To pick up a wafer, a polishing head first pushes its support plate down with a soft ring filled with air. Design that ring.

Heights are from the underside of the head's base, up positive.
- It lives in a channel of the base, 138 to 187 mm in diameter, with its roof at +9 mm.
- A metal clamp ring lies inside it, 17 mm wide on 158 mm mean diameter, with its underside at +1.5 mm. It holds the part against the roof: gaps of 0.95 mm, and grooves 3.2 mm wide and 1.9 mm below the roof on 146.8 and 169.2 mm diameter. The air comes from the roof through a hole in the clamp.
- It pushes on a flat ring, 114 to 168 mm in diameter, at -2.5 mm. Without air it must stay 1 mm clear of this. At 45 kPa it must follow it 1.1 mm further down.
- The pushed ring can also rise to 0.
- Once filled, the air is shut off, and a falling pressure signals a wafer. The part itself must hold air.
- 60 °C, 2,000 wafers, 400 a year.

This is a ring-shaped trough of rubber, closed at the top by the clamp. EPDM passes far less air than silicone, which matters because a loss of pressure would be read as a wafer.

The floor is flat and 1.2 mm thick, with its underside at -1.5 mm, so it hangs 1 mm clear. It has to swell 2.1 mm; I estimate about 3 mm at 45 kPa, to be tested. The air pushes on the ring below with at most 0.045 MPa × 6,550 mm² = 295 N. When that ring rises to 0, the floor gives way by 1.5 mm and is still 0.3 mm below the clamp.

At the top both walls turn inward over the clamp. The 1.2 mm lips are squeezed 21% in their gaps, and 2.5 mm beads 24% in their grooves, so the air can't pull them out.

These lips are undercuts. The piece is compression moulded over a loose core and peeled off it, and the fitter stretches it over the clamp in the same way.

The model, in FreeCAD:

```python
"""Bladder. Height 0 is the underside of its floor, 1.5 mm below the underside of the head's base."""

import math

import FreeCAD as App
import Part
from FreeCAD import Vector

WEB_T = 1.2
WEAR_T = 4.8
GLUE = 0.2
BACKING_T = 11
EDGE_T = 5
MEMBRANE_Z, PLATE_T, LOWER_T, UPPER_T = 0.8, 6, 6, 3.5
RING_WEAR = 1  # without air, the bladder hangs this far clear of the flat ring below it
BACKING_Z = WEAR_T + GLUE
EDGE_Z = BACKING_Z + BACKING_T
BASE_Z = EDGE_Z + EDGE_T
MEMBRANE_BACK_Z = MEMBRANE_Z + WEB_T
PLATE_Z = MEMBRANE_BACK_Z + RING_WEAR
LOWER_Z = PLATE_Z + PLATE_T
UPPER_Z = LOWER_Z + LOWER_T
STACK_Z = UPPER_Z + UPPER_T
BLADDER_Z = STACK_Z + RING_WEAR
CHANNEL_H = 9
BLADDER_R = 79
BLADDER_W = 17
BLADDER_GAP = 0.95
RIB_W = 8
BLADDER_BEAD_D, BLADDER_BEAD_W, BLADDER_BEAD_DEPTH = 2.5, 3.2, 1.9
BLADDER_BEAD_R = [BLADDER_R + side * (RIB_W + BLADDER_BEAD_W) / 2 for side in (-1, 1)]


def bent_line(corners):
    """A line through (r, z) corners, square at each bend; a third number is that corner's radius."""
    points = [Vector(c[0], 0, c[1]) for c in corners]
    edges = []
    start = points[0]
    for i in range(1, len(corners) - 1):
        corner, radius = points[i], corners[i][2]
        back = (points[i - 1] - corner).normalize()
        ahead = (points[i + 1] - corner).normalize()
        arc_start = corner + back * radius
        arc_end = corner + ahead * radius
        arc_mid = corner + (back + ahead) * (radius * (1 - math.sqrt(0.5)))
        edges.append(Part.LineSegment(start, arc_start).toShape())
        edges.append(Part.Arc(arc_start, arc_mid, arc_end).toShape())
        start = arc_end
    edges.append(Part.LineSegment(start, points[-1]).toShape())
    return edges


BLADDER_H = BASE_Z + CHANNEL_H - BLADDER_GAP / 2 - BLADDER_Z
BLADDER_BEAD_Z = BASE_Z + CHANNEL_H - BLADDER_BEAD_DEPTH + BLADDER_BEAD_D / 2 - BLADDER_Z


def wall_side(out):
    """Corners of one face of the rubber wall, out from its middle line, from bead to bead."""
    z = BLADDER_H + out
    r = (BLADDER_W + WEB_T) / 2 + out
    # the wall's face ends where it meets the round bead
    end = (RIB_W + BLADDER_BEAD_W) / 2 + math.sqrt((BLADDER_BEAD_D / 2) ** 2 - (z - BLADDER_BEAD_Z) ** 2)
    half = [(end, z), (r, z, 1.4 + out), (r, WEB_T / 2 - out, 2 + out)]
    return [(BLADDER_R - x, *c) for x, *c in half] + [(BLADDER_R + x, *c) for x, *c in half[::-1]]


def bead(start, r, end):
    """The bead's arc between two (r, z) corners, by way of its point at radius r."""
    return Part.Arc(Vector(start[0], 0, start[1]), Vector(r, 0, BLADDER_BEAD_Z), Vector(end[0], 0, end[1])).toShape()


# Inflated, its flat floor swells by an estimated 3 mm and pushes the flat ring below it down for pickup
outside = wall_side(WEB_T / 2)
inside = wall_side(-WEB_T / 2)
section = Part.Wire(
    bent_line(outside)
    + [bead(outside[-1], BLADDER_BEAD_R[1] - BLADDER_BEAD_D / 2, inside[-1])]
    + bent_line(inside[::-1])
    + [bead(inside[0], BLADDER_BEAD_R[0] + BLADDER_BEAD_D / 2, outside[0])]
)
bladder = Part.makeSolid(Part.Face(section).revolve(Vector(0, 0, 0), Vector(0, 0, 1), 360))

result = bladder
Part.show(result)
```
